A split metal clamp joins two links of a robot arm, and its gaps and screw heads need a cover that keeps chips out and feels smooth to the hand.

Measure from the clamp's middle plane. The clamp is 184 mm across and reaches 10 mm to each side; at both edges its outside steps down by 1 mm over a width of 1.5 mm. From +10.5 to +15.5 mm follows a smooth surface, also 184 mm across. At two of the three places it is a slippery ring that turns against the clamp at up to 120°/s. Beyond +15.5 mm the neighbour is 188 mm across; beyond −10.5 mm it is 188 mm at one place and 186 mm at two. The cover may stand about 1.5 mm above them at most.

It must let us reach the clamp without parting the links. Expect coolant and cutting oil. We fit 4,500 a year.

Since the links stay joined, the cover must either open or stretch over a 188 mm neighbour. A closed ring of NBR stretches, has no seam to leak and stands oil. Compression moulding suits its simple section.

The bore is 179 mm, 2.5 mm tighter on the radius than the clamp, so the band is stretched by 2.8% and grips without further fastening. A bore of 183.2 mm would stretch it by only 0.4%, too little to grip for sure or to keep the skirt closed: a rubber moulding of this size varies by about 0.5%, or 0.9 mm across, and NBR also swells in oil and slackens with time. Of the 5 mm by which the bore is stretched, the moulding's variation leaves about 4.1 mm for swelling and slackening. Two beads, 1 mm high and 1.3 mm wide, drop into the clamp's stepped edges and stop it from creeping sideways. To pass the neighbour, the beads stretch from 177 to 188 mm, just over 6%.

The band runs from −10 to +15 mm. Its last 5 mm have no bead and lie as a skirt on the slippery ring, closing the turning gap. Rubbing speed there is 0.092 m × 2.1 rad/s = 0.19 m/s. The outside is moulded at 183.8 mm, which makes the wall 2.4 mm thick. Once stretched, it stands about 0.4 mm above the wider neighbours and 1.4 mm above the 186 mm ones, with at least 0.5 mm free at each end.

The part in CadQuery (millimetres):

```python
"""Large band."""

import cadquery as cq

radius = 94
band_t = 2
clamp_w = 20
SLIDE_W = 5
STRETCH = 2.5  # of the large band on its clamp, on the radius; the band is drawn as moulded
BAND_WALL = 2.4
BEAD_W, BEAD_H = 1.5, 1  # two beads keep a band on its clamp

neck_z = clamp_w / 2 + 0.5
clamp_r = radius - band_t
band_r = clamp_r - STRETCH
rebate_z = neck_z + SLIDE_W

half, top, bead_r = clamp_w / 2, rebate_z - 0.5, band_r - BEAD_H
flank, outside = half - BEAD_W + 0.2, band_r + BAND_WALL

band_outline = [
    (bead_r, -half),
    (outside, -half),
    (outside, top),
    (band_r, top),
    (band_r, half),
    (bead_r, half),
    (bead_r, flank),
    (band_r, flank),
    (band_r, -flank),
    (bead_r, -flank),
]

result = cq.Workplane("XZ").polyline(band_outline).close().revolve(360, (0, 0, 0), (0, 1, 0))
```
